Main plate of a bag gripper at the end of a 2 m robot arm. Positions are (x, y) from its centre. "Paired" means repeated at (-x, -y).

- Below: four legs, 50 × 15 mm, at (±155, ±192.5), M6 at x ±17 from each middle. They carry shaft bearings and must stand in line. Each may be pushed along x with 470 N, 150 mm down.
- Above: four posts at (±105.5, ±135), M6 at y ±17.
- Below: a cylinder, M6 at (±18, ±14). Two brackets, M6 × 12 screws through 4 mm, at (58.3, 60) and (84.3, 60), paired.
- Above: valves, M4 at (10, -113) and (10, -167).
- 6 mm air tubes pass at (31, 96.5) and (-81, 96.5), paired, and at (-60.5, ±9).
- Bag 50 kg. 60 a year.

At 2 m reach, mass is the first concern. A 10 mm plate of 6061-T6 weighs 3.9 kg, where steel would be over 11. The legs' outer faces set the size, 360 × 400 mm.

The legs decide the machining. A push of 470 N at 150 mm is 70 N m at each leg's top, or 70 / 0.042 = 1.7 kN in one M6 screw, which holds. The shaft bearings need the legs in line, so I mill a rebate 15 mm wide and 1.5 deep along both ends of the underside. Each leg's top lies against its shoulder and cannot twist.

Legs, posts and cylinder have threads of their own and get 6.6 mm holes. Brackets and valves are screwed straight into the plate, where the bracket screws find 8 mm of thread. The tubes pass through 14 mm holes, and 11 mm ones near the middle. The outline is laser-cut, and the plate is anodised.

CAD program (build123d, mm):

```python
"""Gripper deck."""

import math
from build123d import *

CLEAR = {3: 3.4, 4: 4.5, 5: 5.5, 6: 6.6, 8: 9, 10: 11, 12: 13.5, 16: 17.5}
COUNTERBORE = {6: 11, 8: 14, 12: 20}
DECK_W = 360
DECK_L = 400
DECK_T = 10
DECK_REBATE = 1.5
HEAD_PLATE_W = 196
HEAD_PLATE_L = 310
BAR_W = 40
FLAT_W, FLAT_T = 50, 15  # the bar that posts and legs are cut from
PILLAR_X, PILLAR_Y = (HEAD_PLATE_W + FLAT_T) / 2, (HEAD_PLATE_L - BAR_W) / 2
FLAT_SCREWS = (-17, 17)
SHAFT_X, SHAFT_Z, LEG_Y = (DECK_W - FLAT_W) / 2, -160, (DECK_L - FLAT_T) / 2
LEVER_L = 40
LEVER_ANGLE = 35
CYLINDER_Y, CYLINDER_TILT, CYLINDER_STROKE = 60, 19, 50
CYLINDER_CAP = 47
CYLINDER_CAP_L = 20
CYLINDER_EYE = 14
CYLINDER_L = 140
CYLINDER_NOSE = 28
CYLINDER_PORTS = (CYLINDER_EYE + CYLINDER_CAP_L / 2, CYLINDER_L - CYLINDER_CAP_L / 2)
FORK_L = 48
JAM_NUT = 6
FORK_AT = CYLINDER_L + CYLINDER_NOSE + CYLINDER_STROKE + JAM_NUT + 2 + FORK_L  # its pin from the pivot, hooks closed
LEVER_PIN = (SHAFT_X + LEVER_L * math.cos(math.radians(LEVER_ANGLE)), SHAFT_Z + LEVER_L * math.sin(math.radians(LEVER_ANGLE)))
PIVOT = (LEVER_PIN[0] - FORK_AT * math.cos(math.radians(CYLINDER_TILT)), LEVER_PIN[1] + FORK_AT * math.sin(math.radians(CYLINDER_TILT)))
CLEVIS_SCREWS = (-13, 13)
ELBOW_UP = 14
TUBE_HOLE = 14
PUSHER_W = 93
PUSHER_SCREWS = [(x, y) for x in (-18, 18) for y in (-14, 14)]
PUSHER_PORTS = [(-9, -40), (9, -123)]
ISLAND_AT = (10, -140)
ISLAND_SCREWS = [(0, -27), (0, 27)]
UP = (Align.CENTER, Align.CENTER, Align.MIN)
DOWN = (Align.CENTER, Align.CENTER, Align.MAX)


def holes(diameter, points, face, depth):
    """Holes into a face: a height, or a place whose z looks out of the metal."""
    with Locations(face if isinstance(face, Location) else Pos(0, 0, face)):
        with Locations(*points):
            Cylinder(diameter / 2, depth, align=DOWN, mode=Mode.SUBTRACT)


def both_hands(points):
    """The gripper's two halves are alike, turned by half a turn."""
    return points + [(-x, -y) for x, y in points]


def tube_way(port):
    """Where the air tube from that port of the right-hand cylinder passes the deck."""
    tilt = math.radians(CYLINDER_TILT)
    x, z = PIVOT[0] + port * math.cos(tilt), PIVOT[1] - port * math.sin(tilt)
    return (round(x - (z + DECK_T / 2) * math.tan(tilt)), -CYLINDER_Y - CYLINDER_CAP / 2 + 1 - ELBOW_UP)


LEG_BOLTS = [(side * SHAFT_X + x, y) for side in (-1, 1) for y in (-LEG_Y, LEG_Y) for x in FLAT_SCREWS]
PILLAR_BOLTS = [(x, side * PILLAR_Y + y) for side in (-1, 1) for x in (-PILLAR_X, PILLAR_X) for y in FLAT_SCREWS]
CLEVIS_BOLTS = both_hands([(PIVOT[0] + x, -CYLINDER_Y) for x in CLEVIS_SCREWS])
ISLAND_BOLTS = [(ISLAND_AT[0] + x, ISLAND_AT[1] + y) for x, y in ISLAND_SCREWS]
PUSHER_WAYS = [(-PUSHER_W / 2 - ELBOW_UP, y) for y, z in PUSHER_PORTS]

with BuildPart() as deck:
    with BuildSketch():
        RectangleRounded(DECK_W, DECK_L, 2)
    extrude(amount=DECK_T)
    with Locations((0, -LEG_Y, 0), (0, LEG_Y, 0)):  # rebates that set the legs in line
        Box(DECK_W, FLAT_T, DECK_REBATE, align=UP, mode=Mode.SUBTRACT)
    holes(CLEAR[6], LEG_BOLTS + PILLAR_BOLTS + PUSHER_SCREWS, DECK_T, DECK_T)
    holes(6, CLEVIS_BOLTS, DECK_T, DECK_T)
    holes(4, ISLAND_BOLTS, DECK_T, DECK_T)
    holes(TUBE_HOLE, both_hands([tube_way(port) for port in CYLINDER_PORTS]), DECK_T, DECK_T)
    holes(COUNTERBORE[6], PUSHER_WAYS, DECK_T, DECK_T)

result = deck.part
```
